Cables pass through the middle of a greased robot joint and must stay clean. This part lines their way. Heights are from the reducer's mounting face, positive toward its output.

- It turns with the output, whose face is at +40 mm. A recess there is 97 mm across and 4 mm deep, with four M4 threads on an 89 mm circle and an O-ring of 76 mm bore in its floor. The link bolted to that face has a recess 99 mm across and 5 mm deep over it, for the screw heads.
- It passes an input shaft of 65 mm bore that turns up to 53 times faster and ends at +35 mm.
- A 60 mm shaft seal sits from −66 to −74 mm.
- An encoder ring of 60 mm bore sits from −75 to −91 mm, held by set screws.
- The cable bundle is up to 37 mm across and twists as the joint turns ±165° at 5 rpm.

Each system has four such joints, so 240 are needed a year.

Seal and encoder fix the outside at 60 mm, and the cables want all the room inside. I bore it to 54 mm, which leaves a 3 mm wall and plenty of space for a 37 mm bundle to shift as it twists. The fast input shaft stays 2.5 mm away all round, and its end 1 mm from the flange.

A 4 mm flange sinks flush into the output's recess, presses on the O-ring and takes four M4 screws. Their heads stand 4 mm proud, in the link's 5 mm recess. The sleeve is 133 mm long and ends 2 mm past the encoder ring.

It is turned from thick 6061-T6 tube, so seal track, encoder seat and flange share one axis. Bare aluminium would wear under the lip; 25 µm of hard anodising protects it. The far end tapers over 2 mm so that it enters the seal without cutting it, and the bore is chamfered at both ends for the cables.

The part in FreeCAD (millimetres):

```python
"""Large sleeve."""

import math

import FreeCAD as App
import Part
from FreeCAD import Vector

CLEAR = {3: 3.4, 4: 4.5, 5: 5.5, 6: 6.6, 8: 9, 10: 11, 12: 13.5, 16: 17.5}  # ISO 273 clearance holes
PLAY = 0.03  # step of clearance: two come off the outside diameter, three off the flange's


def ring(d, count, start=None):
    """Spots on a bolt circle; they straddle x unless start says otherwise."""
    turns = [math.radians((180 / count if start is None else start) + 360 * k / count) for k in range(count)]
    return [(d / 2 * math.cos(t), d / 2 * math.sin(t)) for t in turns]


def half_section(corners):
    """The face that is revolved about z, from (radius, height) corners."""
    points = [Vector(r, 0, z) for r, z in corners]
    return Part.Face(Part.makePolygon(points + points[:1]))


def hole(d, depth, above=0):
    """A plain hole from z = 0 down."""
    return Part.makeCylinder(d / 2, depth + above, Vector(0, 0, -depth))


# cycloidal reducer, hollow unit 222
FACE = 40
BORE = 65
SLEEVE_FLANGE = 4  # it lies sunk in the output face of a cycloidal reducer


def sleeve_seat(bore):
    """Diameters of the O-ring, the bolt circle and the flange of the cable sleeve."""
    return bore + 11, bore + 24, bore + 32


def sleeve_screws():
    return [Vector(x, y, FACE) for x, y in ring(sleeve_seat(BORE)[1], 4, 0)]


BACK = 74
SLEEVE = 60
SLEEVE_BORE = 54
ENCODER_WIDE = 8
ENCODER_HUB = 8


def sleeve_section():
    inner, outer, rim = SLEEVE_BORE / 2, (SLEEVE - 2 * PLAY) / 2, (sleeve_seat(BORE)[2] - 3 * PLAY) / 2
    top, end = FACE, -BACK - ENCODER_WIDE - ENCODER_HUB - 3
    return [
        (inner, end + 1),
        (inner + 0.8, end),
        (outer - 0.7, end),
        (outer, end + 2),
        (outer, top - SLEEVE_FLANGE),
        (rim, top - SLEEVE_FLANGE),
        (rim, top),
        (inner + 2, top),
        (inner, top - 2),
    ]


sleeve = half_section(sleeve_section()).revolve(Vector(0, 0, 0), Vector(0, 0, 1), 360)
screw_hole = hole(CLEAR[4], SLEEVE_FLANGE, 1)
sleeve = sleeve.cut([screw_hole.translated(spot) for spot in sleeve_screws()])

result = sleeve
Part.show(result)
```
